Inside a sealed, dry box that drives up walls and gets carried at any angle, a 0.75 kg battery pack of 150 × 68 × 37 mm must stay put, and the circuit board has to sit above it. From the centre of the pack's underside (x along it, y across), four screw bosses for 3.5 mm screws stand at x ±85, y ±22, 12.5 mm up; two ribs on the box's floor, which reach 8 mm up the pack's long sides, keep it from sliding along y; a 3 mm foam pad lies on the pack; and the 140 × 72 mm board, with holes at x ±50, y ±28, rests 49.5 mm up. The box walls leave 95 mm to each side, motors begin 39 mm ahead of the centre, and 30,000 a year are wanted.

One bridge does both jobs, which saves a separate board carrier. It spans the pack, with feet on the four bosses. Its inside is 2 mm above the pack, so the 3 mm pad is squeezed by a third and takes up the pack's tolerance in height without a hard spot on the cells. Lengthwise there is no such give, and a close fit, with 0.1 mm at the top and 0.5 mm at the foot of each end, would be too tight, as a wrapped pack of this length can vary by more. So the bridge leaves the pack 1 mm more: 1.1 mm at the top and 1.5 mm at the foot of each end. The legs still clear the heads of the foot screws by over 2 mm. The squeezed pad keeps the pack from sliding in that room: with a friction of 0.3 above and below, a push of 7.4 / (2 × 0.3) = 12 N holds its weight, and soft foam squeezed by a third over most of the pack's top gives more. In a knock the legs stop it.

The weight is only 0.75 × 9.81 = 7.4 N, so the skin is 2.4 mm. Three lengthwise ribs, 5 mm high, keep the long top from bowing under the pad's push, and they end 3 mm below the board to clear its solder joints. Four bosses carry the board and take 2.9 mm screws.

The place is dry and shaded, so ABS will do, but not a plain grade: the bridge lies over a lithium pack and 3 mm under the board's live joints, so it must be flame-retardant ABS, UL 94 V-0. The bridge is injection moulded straight up, parted under its feet, and its ends lean 3° so that the mould halves shut cleanly. At 182 × 68 mm it clears both walls and motors.

The part in CadQuery (millimetres):

```python
"""Battery clamp, drawn where it stands in the robot: the centre of the pack's underside is at (0, -55, 33.5), z is up and -y is ahead."""

import math
import cadquery as cq

FINE_DRAFT = 0.6  # degrees
FINE_SLOPE = math.tan(math.radians(FINE_DRAFT))
SHUT_OFF = 3  # the lean, in degrees, of edges along which the halves of a mould meet
SMALL_PILOT = 2.3
SMALL_BOSS = 6.2
CLEAR = 4.2
BATTERY, BATTERY_Y, BATTERY_Z = (150, 68, 37), -55, 33.5  # fifteen cells, eight under seven
CLAMP_SCREWS, CLAMP_Z = [(x, BATTERY_Y + y) for x in (-85, 85) for y in (-22, 22)], 46
BOARD_Z = 83
BOARD_HOLES = [(x, y) for x in (-50, 50) for y in (-28, 28)]


def level(z):
    """A workplane at height z, centred over the battery."""
    return cq.Workplane("XY", origin=(0, BATTERY_Y, z))


def pilot(d, mouth, floor):
    """The drafted hole for a thread-forming screw, with its lead-in: d across, 4 deep."""
    r = d / 2 + 3.5 * FINE_SLOPE
    return (
        cq.Workplane("XZ")
        .polyline([
            (0, mouth + 0.2),
            (r + 0.5, mouth + 0.2),
            (r, mouth - 0.5),
            (r - (mouth - floor - 0.5) * FINE_SLOPE, floor),
            (0, floor),
        ])
        .close()
        .revolve(360, (0, 0), (0, 1))
    )


CLAMP_TOP = BATTERY_Z + BATTERY[2] + 2


def clamp_bridge(grow, reach):
    """The inside of the clamp's bridge, or with `grow` its outside, drawn out by `reach` each way."""
    x = BATTERY[0] / 2 + 1.1 + grow  # room for the pack's tolerance in length
    return (
        cq.Workplane("XZ", origin=(0, BATTERY_Y, 0))
        .polyline([
            (x + 0.4, CLAMP_Z + grow),
            (x, CLAMP_TOP + grow),
            (-x, CLAMP_TOP + grow),
            (-x - 0.4, CLAMP_Z + grow),
        ])
        .close()
        .extrude(reach, both=True)
        .edges("|Y and >Z")
        .fillet(1 + grow)
    )


clamp_plan = (
    level(CLAMP_Z)
    .placeSketch(cq.Sketch().rect(182, 68).vertices().fillet(5))
    .extrude(BOARD_Z - CLAMP_Z, taper=SHUT_OFF)
)

# ribs and bosses are rooted inside the top of the bridge
root = CLAMP_TOP + 1
rib_height = 6.4
boss_height = BOARD_Z - root

ribs = (
    level(root)
    .rarray(1, 18, 1, 3)
    .rect(148 + 2 * rib_height * FINE_SLOPE, 1.6 + 2 * rib_height * FINE_SLOPE)
    .extrude(rib_height, taper=FINE_DRAFT)
)
bosses = (
    level(root)
    .pushPoints(BOARD_HOLES)
    .circle(SMALL_BOSS / 2 + boss_height * FINE_SLOPE)
    .extrude(boss_height, taper=FINE_DRAFT)
)
screw_holes = (
    cq.Workplane("XY", origin=(0, 0, CLAMP_Z - 1))
    .pushPoints(CLAMP_SCREWS)
    .circle(CLEAR / 2)
    .extrude(4)
)

clamp = (
    clamp_bridge(2.4, 40)
    .union(level(CLAMP_Z).box(190, 80, 2.4, centered=(True, True, False)))
    .cut(clamp_bridge(0, 41))
    .intersect(clamp_plan)
    .union(ribs)
    .union(bosses)
    .cut(screw_holes)
)

board_pilot = pilot(SMALL_PILOT, BOARD_Z, CLAMP_TOP - 1)
for x, y in BOARD_HOLES:
    clamp = clamp.cut(board_pilot.translate((x, BATTERY_Y + y, 0)))

result = clamp
```
